- Hangs the stepper that lifts a router's spindle behind the carriage, and carries the end of a cable chain.
- Datum: top middle of the carriage's front plate, on its front face; y to the rear, z up. The plate is 10 mm thick.
- Carriage: M4 screws from the front at x = ±12.5, z = −19 and −39.
- Belt: closed, 80 mm between centres, running above z = 0. The driven screw is at y = −10.
- Motor: NEMA 17, 42.3 mm square, 38 mm long, shaft up; pilot 22 mm, M3 on a 31 mm square. It weighs 0.27 kg, gives off 5.4 W and may reach 75 °C.
- Belt pull from torque: 0.30 N·m / 6.4 mm = 47 N.
- Chain end: stands at z = 0, 27 mm wide, centred on y = 106. M3 screws at (4, 101) and (4, 111); cable tie through (−6, 96.5) and (−6, 115.5).
- Keep above z = −60.
- One a year.

With a closed belt, only moving the motor can set the tension. The motor's axis is 80 − 10 = 70 mm behind the datum. The pilot hole and the four screw holes are slots that let it slide 2.5 mm either way.

The heat calls for ASA, printed with the top face down. The plate is 6 mm thick and 58 mm wide. An 8 mm flange drops 46 mm down the carriage's rear face, with pockets for four M4 nuts, so the screws can be driven from the front. The belt pulls the plate forward, which presses the flange onto the carriage.

Two 4 mm gussets run back from the flange as far as the motor's axis and carry its weight. They stand 3.8 mm clear of the motor on each side.

A tab 22 mm wide and 5 mm thick reaches back to y = 119.5 for the chain's end, with two screw holes and two for the tie.

CAD program (FreeCAD, mm):

```python
"""Z motor mount. The top lies at z = 0, y counts from the carriage's front face. Slots tension the belt; the tab carries the X chain's end."""

import math

import FreeCAD as App
import Part
from FreeCAD import Vector

UP, DOWN, REAR, FRONT = (Vector(*v) for v in ((0, 0, 1), (0, 0, -1), (0, 1, 0), (0, -1, 0)))
SIDES = (-1, 1)
CLEAR = {2: 2.2, 3: 3.4, 3.5: 4, 4: 4.5, 5: 5.5, 6: 6.6}
NUT = {3: (5.5, 2.4), 4: (7, 3.2), 5: (8, 4.7)}  # across flats, height
TRAP_PLAY, TRAP_DEPTH = 0.3, 3.4
MGN15 = dict(w=15, h=10, pitch=40, sunk=4.5, block_w=32, block_l=58.8, block_h=16, gap=4, across=25, along=25, thread=4)
MOTOR_HOLES = 31
PILOT_BORE = 22.6
BELT_CENTRES = 80
GANTRY_Y = 246
BEAM_FRONT = 34
BEAM_Y = GANTRY_Y + BEAM_FRONT
BRACKET_T = 5
CARRIAGE_T = 10
CARRIAGE_TOP = 345
CARRIAGE_Y = BEAM_Y - MGN15["block_h"] - CARRIAGE_T
SCREW_ROW = 12.5  # the M4 screws stand this far from the middle
Z_SCREW_OUT = 10
MOUNT_W = 58
MOUNT_T = 6
MOUNT_REACH = 92
MOUNT_FLANGE = 8
MOUNT_DROP = 46
MOUNT_SCREWS_Z = (306, 326)
MOUNT_ADJUST = 5
Z_MOTOR_V = BELT_CENTRES - Z_SCREW_OUT
LINK_W = 27
LINK_ROOM = 20
END_HOLE = 16
END_TIE = 26
X_CHAIN_U = 114
X_CHAIN_PIN = 20
TIE_HOLES = 19


def grid(a, b):
    """Four points a by b apart, round the origin."""
    return [(i * a / 2, j * b / 2) for i in SIDES for j in SIDES]


def span(size, middle=0):
    return middle - size / 2, middle + size / 2


def shifted(at, points):
    return [(at[0] + x, at[1] + y) for x, y in points]


END_SCREWS = [-LINK_ROOM / 4, LINK_ROOM / 4]
MOUNT_SCREWS = [(s * SCREW_ROW, z) for s in SIDES for z in MOUNT_SCREWS_Z]
END_HOLES = [(-END_HOLE, s) for s in END_SCREWS] + [(-END_TIE, s * TIE_HOLES / 2) for s in SIDES]


def at_y(y, points):
    return [Vector(p[0], y, p[1]) for p in points]


def at_z(z, points):
    return [Vector(p[0], p[1], z) for p in points]


def pad(xs, ys, zs):
    size = [abs(b - a) for a, b in (xs, ys, zs)]
    return Part.makeBox(*size, Vector(min(xs), min(ys), min(zs)))


def prism(corners, way):
    return Part.Face(Part.makePolygon(corners + corners[:1])).extrude(way)


def holes(points, way, d, depth):
    return [Part.makeCylinder(d / 2, depth, p, way) for p in points]


def nut_traps(points, way, size, depth=TRAP_DEPTH, corner=UP):
    radius = (NUT[size][0] + TRAP_PLAY) / math.sqrt(3)
    side = way.cross(corner)
    turns = [math.radians(60 * i) for i in range(6)]
    ring = [corner * (radius * math.cos(t)) + side * (radius * math.sin(t)) for t in turns]
    return [prism([p + v for v in ring], way * depth) for p in points]


def slots(points, way, along, length, width, depth):
    a = along * (length / 2)
    b = way.cross(along) * (width / 2)
    tip = along * ((length + width) / 2)
    cutters = []
    for p in points:
        edges = [
            Part.LineSegment(p - a + b, p + a + b).toShape(),
            Part.Arc(p + a + b, p + tip, p + a - b).toShape(),
            Part.LineSegment(p + a - b, p - a - b).toShape(),
            Part.Arc(p - a - b, p - tip, p - a + b).toShape(),
        ]
        cutters.append(Part.Face(Part.Wire(edges)).extrude(way * depth))
    return cutters


left, right = span(MOUNT_W)
chain_v = GANTRY_Y + X_CHAIN_U - CARRIAGE_Y

plate = pad((left, right), (CARRIAGE_T, MOUNT_REACH), (0, -MOUNT_T))
rear_corners = [
    e for e in plate.Edges
    if abs(e.CenterOfMass.y - MOUNT_REACH) < 0.01 and abs(e.CenterOfMass.z + MOUNT_T / 2) < 0.01
]
plate = plate.makeFillet(12, rear_corners)

flange = pad((left, right), (CARRIAGE_T, CARRIAGE_T + MOUNT_FLANGE), (0, -MOUNT_DROP))
gusset = [(CARRIAGE_T + MOUNT_FLANGE, -MOUNT_T), (Z_MOTOR_V, -MOUNT_T), (CARRIAGE_T + MOUNT_FLANGE, -MOUNT_DROP)]
gussets = [prism([Vector(x, y, z) for y, z in gusset], Vector(4, 0, 0)) for x in (left, right - 4)]
tab = pad((X_CHAIN_PIN - END_TIE - 5, X_CHAIN_PIN - 9), (MOUNT_REACH, chain_v + LINK_W / 2), (0, -BRACKET_T))
mount = plate.multiFuse([flange, tab] + gussets).removeSplitter()

cutters = slots([Vector(0, Z_MOTOR_V, 0)], DOWN, REAR, MOUNT_ADJUST, PILOT_BORE, MOUNT_T)
cutters += slots(at_z(0, shifted((0, Z_MOTOR_V), grid(MOTOR_HOLES, MOTOR_HOLES))), DOWN, REAR, MOUNT_ADJUST, CLEAR[3], MOUNT_T)
screws = at_y(CARRIAGE_T + MOUNT_FLANGE, shifted((0, -CARRIAGE_TOP), MOUNT_SCREWS))
cutters += holes(screws, FRONT, CLEAR[4], MOUNT_FLANGE)
cutters += nut_traps(screws, FRONT, 4)
cutters += holes(at_z(0, shifted((X_CHAIN_PIN, chain_v), END_HOLES)), DOWN, CLEAR[3], BRACKET_T)

result = mount.cut(cutters).removeSplitter()
Part.show(result)
```
